A trombone's tuning slide turns the air back through a half circle that also widens. This piece is one of the two mirrored halves of that bow, which meet on the plane of the bend. Two straight tubes continue it, parallel and 104.14 mm apart: one 15 mm in bore, the other 19 mm. They start 22 mm ahead of the bend's centre, and ferrules bored 16.1 and 20.1 mm cover the joints from 10.25 mm ahead. The player pulls on the bow with some 10 N to tune, and breath water collects in it. The instrument sells 4,000 a year, with one of this half in each.

Stock tube has one diameter and this bow needs two, so I press it as half shells from 0.5 mm C260 sheet and silver-braze them along the seam.

The centre line is a half circle of 52.07 mm radius. The outside grows evenly from 16 to 20 mm round it, and with the 0.5 mm wall the bores match the tubes at both ends. Split on the plane of the bend, each shell is an open channel 8 to 10 mm deep, with no undercut in the press.

Each end runs straight for 21.8 mm. About 11.5 mm of that enters the ferrule, and the last 0.2 mm before the tube is left open as room for trimming. The seam is buffed flush, so that the ferrules slip over it.

The part in CadQuery (millimetres):

```python
"""Front bow shell."""

import math

import cadquery as cq

SHEET = 0.5
BELL_SPAN = 104
LEG_SPREAD = 0.14  # the legs, which continue the bow, are set this much further apart than the fixed tubes in which they slide: their spring and the grease hold the tuning
BOW_R, BOW_LEG = (BELL_SPAN + LEG_SPREAD) / 2, 22
BUTT_GAP = 0.2  # between the bow's trimmed ends and its legs
SMALL_D, LARGE_D = 16, 20  # ends of the bow, and its legs


def bow_sections(side):
    """Planes and outer radii along the bow, from its small end to its large one; side 1 or -1 gives the two mirrored shells."""
    for step in range(13):
        angle = math.radians(-side * 15 * step)
        out = cq.Vector(side * math.sin(angle), -side * math.cos(angle), 0)
        yield cq.Plane(out * BOW_R, out, out.cross(cq.Vector(0, 0, 1))), (SMALL_D + (LARGE_D - SMALL_D) * step / 12) / 2


side = 1

# A widening bow can't be bent from stock tube: two pressed shells, silver-brazed along the seam and buffed flush
sections = []
for plane, radius in bow_sections(side):
    inner = radius - SHEET
    sections.append(
        cq.Workplane(plane)
        .moveTo(radius, 0)
        .threePointArc((0, radius), (-radius, 0))
        .lineTo(-inner, 0)
        .threePointArc((0, inner), (inner, 0))
        .close()
        .val()
    )
shell = cq.Workplane(obj=cq.Solid.makeLoft(sections))

# The bow's two ends lie at x = 0, the rest of it behind them
for end in shell.faces().filter(lambda f: f.Center().x > -0.01).vals():
    leg = cq.Solid.extrudeLinear(end, cq.Vector(BOW_LEG - BUTT_GAP, 0, 0))
    shell = shell.union(cq.Workplane(obj=leg))

result = shell
```
